Three steel tubes of 12 mm outside diameter enter a generator set's diesel tank through its 3 mm lid: suction, return and vent. Design the piece that holds each of them upright and tight on the lid, 450 a year. From the lid's upper face, the fuel tubes hang 165 mm down and stand 125 mm up, with a hose over their top 25 mm, while the vent starts at the face and rises about 300 mm; the lid's holes are 13 mm wide, and the tank's side is 57 mm from the tube's axis. The engine's vibration shakes the fuel tubes through their hoses, and the tank is leak tested at 20 kPa.

Held only by the lid, a long tube would stand in a hole 1 mm too wide and 3 mm deep, and every tug of the hose would bend the thin sheet at a 12 mm circle. The boss gives it a longer guide and a wider foot.

It is a plain ring turned from S235, 40 mm in diameter and 25 mm high, with a 12.1 mm bore. Over 25 mm, the 0.1 mm of play lets a fuel tube lean by at most 0.1 / 25 × 165 = 0.7 mm at its lower end before it is welded. The weld to the lid runs round 40 mm instead of 12, so a sideways pull spreads over more sheet.

The ring ends 75 mm below the hose, which leaves room for the weld between tube and ring. The upper outside edge has a 1 mm chamfer. One piece serves all three tubes.

The part in OpenSCAD (millimetres):

```openscad
// Tube boss.

$fn = 96;

CHAMFER = 1;
TUBE_BOSS = [40, 25];  // diameter, length
TUBE_BOSS_BORE = 12.1;

// From the top, where it is chamfered, to the foot that is welded on.
function socket_outside(d, length) = [
    [d / 2 - CHAMFER, length],
    [d / 2, length - CHAMFER],
    [d / 2, 0]
];

profile = concat(
    socket_outside(TUBE_BOSS[0], TUBE_BOSS[1]),
    [[TUBE_BOSS_BORE / 2, 0], [TUBE_BOSS_BORE / 2, TUBE_BOSS[1]]]
);

rotate_extrude()
    polygon(profile);
```
